- The middle stage of a shuttle's telescopic arm. It moves 650 mm either way between a fixed slide behind it and an inner stage in front.
- Datum: the slides' centre line, halfway along. Both slides are 35 high and 1,130 long.
- Front slide: M6 threads at ±60, ±260 and ±540. Rear slide: M5 screws at ±100, ±300 and ±500, the outer four through slots of its own. Their pitch scatters by up to 1 mm.
- Toothed rack on the front, M5 threads 104 below the line at ±60, ±220, ±380 and ±540. It pulls with up to 900 N, when the arm is caught and a belt slips at 450 N.
- Belt idlers at ±543, at heights 33 and 54; flat-cable pulley at +480, 81 below. All are 14 high, on upright 5 mm pins in the part's mid-plane.
- End stops on the back, which meet blocks on the shuttle's wall: two M4 screws each, at -465 and -479, 26 below the line, and at +465 and +479, 43 below. A like block at -1 and -15, 59 below, is the centre switch's flag.
- Stops for the inner stage on the front, with M4 threads at ±301 and ±314, at heights 23 and 64. The shuttle's two arms share the part with their belt heights swapped, so each has a stop at one height at either end.
- Height available: 115 below the line to 75 above.
- Low mass matters. 600 a year.

Everything hangs on one flat piece, so it is a plate: 6061, 12 thick, 1,130 × 182, laser-cut and then pocketed and drilled on a router.

The upright pins settle the thickness. Each slides into a 5.1 hole drilled from the edge and is shut in by an M6 set screw, which leaves 3 mm of plate on either side. The idlers turn in open slots at the ends, so a belt runs along both faces.

The front slide is placed by two countersunk screws at ±60. The outer four stand in slots 2 longer than wide, which take up the scattered pitch and the growth of aluminium against steel. The rear slide screws into M5 threads.

Between the screw rows, large windows with 8 mm corners take out weight. Bands remain along the slide and the rack, where the 900 N run.

The part in FreeCAD (millimetres):

```python
"""Middle plate. Y runs along it from its middle, and its front is on x = 0. Heights are the vehicle's: the slides' centre line is at z = 257."""

import math
import FreeCAD as App
import Part
from FreeCAD import Vector

HALF_WIDTH = 565
WALL_CORNER_R = 8
END_TRAVEL = 665
SLIDE_Z = 257
CHANNEL_YS = (-500, -300, -100, 100, 300, 500)
BAR_TAP_YS = (-540, -260, -60, 60, 260, 540)
SLIDE_FLOAT, SLIDE_FIXED = 2, 100  # so far from its middle a slide is screwed through round holes, and beyond through slots so much longer than wide
MIDDLE_T, MIDDLE_Z = 12, (146, 328)
MIDDLE_CORNER_R = 0.5
BELT_ZS = (290, 311)
IDLER_Y = 543
IDLER_H = 14
IDLER_PIN = 5
IDLER_PIN_L, FEED_PIN_L, PIN_PLUG_L = 50, 40, 6  # a set screw shuts each pin in
ANCHOR_Y = 393
FEED_Z = 176
FEED_PULLEY_Y = 480
STOP_SCREW_YS = (-15, -1)
STOP_Y = 480
STOP_ZS = (231, 214)
FLAG_Z = 198
INNER_STOP_SCREW_YS = (-13, -26)
INNER_STOP_DZ = 10
INNER_PAD = (8, 16, 3, 6)
INNER_STOP_Y = END_TRAVEL - ANCHOR_Y + INNER_PAD[1]
RACK_SCREW_YS, RACK_SCREW_Z = (-540, -380, -220, -60, 60, 220, 380, 540), 153
CLEAR = {2: 2.2, 3: 3.4, 4: 4.5, 5: 5.5, 6: 6.6, 10: 10.2}
CAP_HEAD = {2: 3.8, 3: 5.5, 4: 7, 5: 8.5, 6: 10}  # ISO 4762
UP = Vector(0, 0, 1)
DOWN = Vector(0, 0, -1)
OUT = Vector(1, 0, 0)
BOTH = (-1, 1)


def window(y0, y1, z0, z1, radius, x=0):
    """A block as thick as the plate, from x on, with its corners rounded."""
    box = Part.makeBox(MIDDLE_T, abs(y1 - y0), z1 - z0, Vector(x, min(y0, y1), z0))
    return box.makeFillet(radius, [e for e in box.Edges if e.BoundBox.XLength > MIDDLE_T / 2])


def holes(points, way, steps):
    """Holes whose mouths at points look along way; steps are (diameter, depth) down the hole."""
    tools = []
    for point in points:
        for (d0, depth0), (d1, depth1) in zip(steps, steps[1:]):
            if depth1 == depth0:
                continue
            start = Vector(*point) - way * depth0
            if d0 == d1:
                tools.append(Part.makeCylinder(d0 / 2, depth1 - depth0, start, way * -1))
            else:
                tools.append(Part.makeCone(d0 / 2, d1 / 2, depth1 - depth0, start, way * -1))
    return tools


def plain(d, depth):
    return (d, 0), (d, depth)


def blind(d, depth):
    return (d, 0), (d, depth), (0, depth + 0.3 * d)


def countersunk(d, depth):
    return (2.24 * d, 0), (CLEAR[d], (2.24 * d - CLEAR[d]) / 2), (CLEAR[d], depth)


def counterbored(d, depth):
    bore = math.ceil(CAP_HEAD[d] + 0.5) if d > 2 else CAP_HEAD[d] + 0.4
    return (bore, 0), (bore, d + 0.4), (CLEAR[d], d + 0.4), (CLEAR[d], depth)


def fixed(ys):
    return [y for y in ys if abs(y) <= SLIDE_FIXED]


def floating(ys):
    return [y for y in ys if abs(y) > SLIDE_FIXED]


def slide_slots(ys, width, depth, z=SLIDE_Z):
    """They take up the scatter of a slide's hole pitch, and the growth of aluminium against steel."""
    x, r, h = MIDDLE_T - depth, width / 2, SLIDE_FLOAT / 2
    slots = []
    for y in ys:
        a, b = Vector(x, y - h, z - r), Vector(x, y + h, z - r)
        c, d = Vector(x, y + h, z + r), Vector(x, y - h, z + r)
        wire = Part.Wire([
            Part.LineSegment(a, b).toShape(),
            Part.Arc(b, Vector(x, y + h + r, z), c).toShape(),
            Part.LineSegment(c, d).toShape(),
            Part.Arc(d, Vector(x, y - h - r, z), a).toShape(),
        ])
        slots.append(Part.Face(wire).extrude(OUT * depth))
    return slots


def belt_z(side, end):
    """Height of the belt that is anchored at that end of that side's arm."""
    return BELT_ZS[side * end > 0]


def pin_hole(length):
    """An idler's pin slides into it, and an M6 set screw presses the pin's chamfer into the drill's cone."""
    d, thread = IDLER_PIN + 0.1, PIN_PLUG_L + 2
    return (6, 0), (6, thread), (d, thread), *blind(d, PIN_PLUG_L + length - 0.33)[1:]


def middle_stops():
    """The two blocks that meet the wall's, and the flag that the centre switch sees."""
    return [(-STOP_Y, STOP_ZS[0], -1), (STOP_Y, STOP_ZS[1], 1), (0, FLAG_Z, 1)]


def inner_stop_z(side, end):
    """The stop that meets that end's belt anchor lies above the upper belt, or below the lower."""
    return belt_z(side, end) + side * end * INNER_STOP_DZ


low, high = MIDDLE_Z
window_low, window_high = BELT_ZS[0] - IDLER_H / 2 - 0.2, BELT_ZS[1] + IDLER_H / 2 + 0.2
part = Part.makeBox(MIDDLE_T, 2 * HALF_WIDTH, high - low, Vector(0, -HALF_WIDTH, low))
for end in BOTH:
    part = part.cut(window(end * (IDLER_Y - 18), end * (HALF_WIDTH + 10), window_low, window_high, 3))
    for y0, y1, z0, z1 in ((25, 228, 163, 246), (242, 448, 163, 246), (7, 284, 268, 318), (328, 508, 268, 318)):
        part = part.cut(window(end * y0, end * y1, z0, z1, WALL_CORNER_R))
    part = part.cut(window(end * 506, end * (HALF_WIDTH + 20), 162, 238, WALL_CORNER_R, MIDDLE_T / 2))

# the corners at both ends that run through the whole thickness
corners = [e for e in part.Edges
           if e.BoundBox.XLength > MIDDLE_T - 1 and abs(abs(e.CenterOfMass.y) - HALF_WIDTH) < 0.01]
part = part.makeFillet(MIDDLE_CORNER_R, corners)

part = part.cut(window(-494, -460, 163, 216, WALL_CORNER_R))  # the other end has the cable pulley here
part = part.cut(window(FEED_PULLEY_Y - 20, FEED_PULLEY_Y + 20, FEED_Z - IDLER_H / 2 - 0.2, FEED_Z + IDLER_H / 2 + 0.2, 3))
part = part.cut(holes([(MIDDLE_T, y, SLIDE_Z) for y in fixed(BAR_TAP_YS)], OUT, countersunk(6, MIDDLE_T)))
for width, depth in counterbored(6, MIDDLE_T)[1::2]:
    part = part.cut(slide_slots(floating(BAR_TAP_YS), width, depth))
part = part.cut(holes([(MIDDLE_T, y, SLIDE_Z) for y in CHANNEL_YS], OUT, plain(5, MIDDLE_T)))
part = part.cut(holes([(MIDDLE_T, y, RACK_SCREW_Z) for y in RACK_SCREW_YS], OUT, countersunk(5, MIDDLE_T)))
part = part.cut(holes([(MIDDLE_T, y + way * v, z) for y, z, way in middle_stops() for v in STOP_SCREW_YS], OUT, plain(4, MIDDLE_T)))
inner_stops = [(end * (v - INNER_STOP_Y), inner_stop_z(side, end)) for side in BOTH for end in BOTH for v in INNER_STOP_SCREW_YS]
part = part.cut(holes([(MIDDLE_T, y, z) for y, z in inner_stops], OUT, countersunk(4, MIDDLE_T)))  # each arm uses half of them
part = part.cut(holes([(MIDDLE_T / 2, end * IDLER_Y, high) for end in BOTH], UP, pin_hole(IDLER_PIN_L)))
part = part.cut(holes([(MIDDLE_T / 2, FEED_PULLEY_Y, low)], DOWN, pin_hole(FEED_PIN_L)))

result = part.removeSplitter()
Part.show(result)
```
